- Keeps a motor's front bearing in its seat when a pulley is pushed on the shaft with up to 500 N.
- Bearing: outer ring 47 mm across, inner ring 32 mm across and turning at up to 4,000 rpm. Datum: the bearing's rear face.
- Around it, the flange has a flat seat 0.2 mm in front of the datum, in a recess 69.6 mm across. Three M4 threads open in it on a 58 mm circle, 120° apart.
- The winding begins about 8 mm behind the datum, and needs 2.5 mm of air to any metal, screw heads included.
- 1,500 a year; dry, inside the motor.

A flat ring does this job, so it is laser cut from 3 mm S355, with no tool to pay for, then tumbled and zinc plated.

The ring is 69 mm across and drops into the recess with 0.3 mm all round. Its 42 mm bore laps the bearing's outer ring by 2.5 mm and stays 5 mm away from the turning inner ring.

The bearing stands 0.2 mm proud of the flange's seat, so the plate meets the bearing first and the screws nip it tight. A plate that landed on the flange first would leave the bearing loose.

Three 4.5 mm holes take the M4 screws, each of which sees 500 / 3 = 167 N from the push. The thickness of 3 mm leaves room for low button heads of 2.2 mm: together they reach 5.2 mm of the 5.5 mm allowed.

The part in build123d (millimetres):

```python
"""Bearing retainer."""

import math
from build123d import *

CLEAR = {3: 3.4, 4: 4.5}
RELIEF_D = 42
RETAINER_D = 69
RETAINER_T = 3
RETAINER_CIRCLE = 58
RETAINER_ANGLES = (90, 210, 330)


def polar(r, angle):
    return r * math.cos(math.radians(angle)), r * math.sin(math.radians(angle))


def ring_of(r, angles, z=0):
    return [(*polar(r, a), z) for a in angles]


with BuildPart() as retainer:
    with BuildSketch():
        Circle(RETAINER_D / 2)
        Circle(RELIEF_D / 2, mode=Mode.SUBTRACT)
        with Locations(*ring_of(RETAINER_CIRCLE / 2, RETAINER_ANGLES)):
            Circle(CLEAR[4] / 2, mode=Mode.SUBTRACT)
    extrude(amount=RETAINER_T)

result = retainer.part
```
